Two SFP modules sit one above the other, the lower upside down, with a 7 mm band between their ports. One part fills the front of this band, latches both modules and shows their lamps.

Zero is the band's middle at the mouth; mm.
- Column 14 wide, with 0.25 walls each side. Their slots, 3.2 × 0.45, lie at z ±3.375; left y 5/16/26, right y 10/21/31. Neighbouring separators use the same walls.
- SFF-8432 latch: the module's post, 2.65 × 2.6, is caught between y 2.35 and 5.25. The latch stands 0.7 into the port, yields as the module enters and is pushed away by the module's own release.
- Connector face at y 38.5.
- Two light pipes, 2.2 square, end at x ±1.85, y 0.25; one serves each port.
- Twelve per router, 36,000 a year.

The latch must be a spring and the band's front a shield, so one strip of 0.25 mm nickel silver does both. A progressive die cuts and folds it, which 36,000 a year justifies.

The section is a channel lying on its side. A 7 mm front wall joins two plates, which run back to y 36 and stop 2.5 mm short of the connector.

Each plate carries a tongue 4.8 mm wide, rooted at y 17 and rising 0.7 mm into its port. A window 2.9 mm square catches the post. The lip in front is bent back at 45° to lead the module in. Pressed flat over its 14.25 mm slope, the tongue sees about 3 × 125,000 × 0.25 × 0.7 / (2 × 14.25²) = 160 MPa.

Lugs on the sides pass through the walls. They are staggered left to right, and notches opposite them make room for the neighbour's lugs.

Two triangles in the front wall, one pointing up and one down, show which lamp belongs to which port.

The part in FreeCAD (millimetres):

```python
"""Cage separator. The band between two ports: its plates carry the tongues that latch the modules' posts."""

from math import cos, radians, sin

import FreeCAD as App
import Part
from FreeCAD import Vector

FOIL = 0.25
SFP_W = 14
SFP_BAND = 7
SFP_WINDOW, SFP_SET = (2.35, 5.25), 0.7  # SFF-8432: the latch's window behind the mouth, and how far its tongue stands into the port
PLATE_L = 36
LUG_W = 3
PLATE_LUG_Y = {-1: (5, 16, 26), 1: (10, 21, 31)}
ARROW_PITCH = 3.7


def about(middle, size):
    return middle - size / 2, middle + size / 2


def block(xs, ys, zs):
    """A box between three pairs of limits."""
    sizes = [b - a for a, b in (xs, ys, zs)]
    return Part.makeBox(*sizes, Vector(xs[0], ys[0], zs[0]))


def line(a, b):
    return Part.LineSegment(a, b).toShape()


def folded(middle_line, t, r):
    """The section of folded sheet about its middle line."""
    points = [Vector(0, y, z) for y, z in middle_line]
    runs = [(b - a).normalize() for a, b in zip(points, points[1:])]
    up = Vector(1, 0, 0)
    sides, starts, ends = [], [], []
    for side in (1, -1):
        edges = []
        at = points[0] + up.cross(runs[0]) * (side * t / 2)
        starts.append(at)
        for p, a, b in zip(points[1:], runs, runs[1:]):
            turn = 1 if a.cross(b).x > 0 else -1
            centre = p + up.cross(a + b) * (turn * (r + t / 2) / (1 + a.dot(b)))
            radius = r if turn == side else r + t
            first, middle, last = [
                centre - up.cross(d) * (turn * radius)
                for d in (a, (a + b).normalize(), b)
            ]
            edges += [line(at, first), Part.Arc(first, middle, last).toShape()]
            at = last
        ends.append(points[-1] + up.cross(runs[-1]) * (side * t / 2))
        edges.append(line(at, ends[-1]))
        sides.append(edges)
    left, right = sides
    return Part.Face(Part.Wire(left + [line(*ends)] + right[::-1] + [line(*starts)]))


plate, tongue, root, knee, lip = (SFP_BAND - FOIL) / 2, 4.8, 17, 1.75, 1.2
crest = plate + SFP_SET

separator = (
    folded([(FOIL / 2, 0), (FOIL / 2, plate), (PLATE_L, plate)], FOIL, FOIL)
    .translated(Vector(-SFP_W / 2, 0, 0))
    .extrude(Vector(SFP_W, 0, 0))
    .cut(block(about(0, tongue + 1), (0, root), (plate - 1.2, SFP_BAND)))
)
latch = (
    folded([(root, plate), (root - 1, plate), (knee, crest), (knee - lip * cos(radians(45)), crest - lip * sin(radians(45)))], FOIL, FOIL)
    .translated(Vector(-tongue / 2, 0, 0))
    .extrude(Vector(tongue, 0, 0))
)
separator = separator.fuse(latch).cut(block(about(0, 2.9), SFP_WINDOW, (0, SFP_BAND)))

for side in (-1, 1):  # lugs pass the wall into the neighbour's notches
    for y in PLATE_LUG_Y[side]:
        separator = separator.fuse(block(about(side * SFP_W / 2, 0.8), about(y, LUG_W), about(plate, FOIL)))
        separator = separator.cut(block(about(-side * SFP_W / 2, 1), about(y, LUG_W + 0.4), about(plate, FOIL)))

separator = separator.fuse(separator.mirror(Vector(0, 0, 0), Vector(0, 0, 1))).removeSplitter()

for way in (-1, 1):
    x = -way * ARROW_PITCH / 2
    corners = [Vector(x - 1, 0, -way), Vector(x + 1, 0, -way), Vector(x, 0, way)]
    arrow = Part.Face(Part.makePolygon(corners + corners[:1])).extrude(Vector(0, FOIL, 0))
    separator = separator.cut(arrow)

result = separator.removeSplitter()
Part.show(result)
```
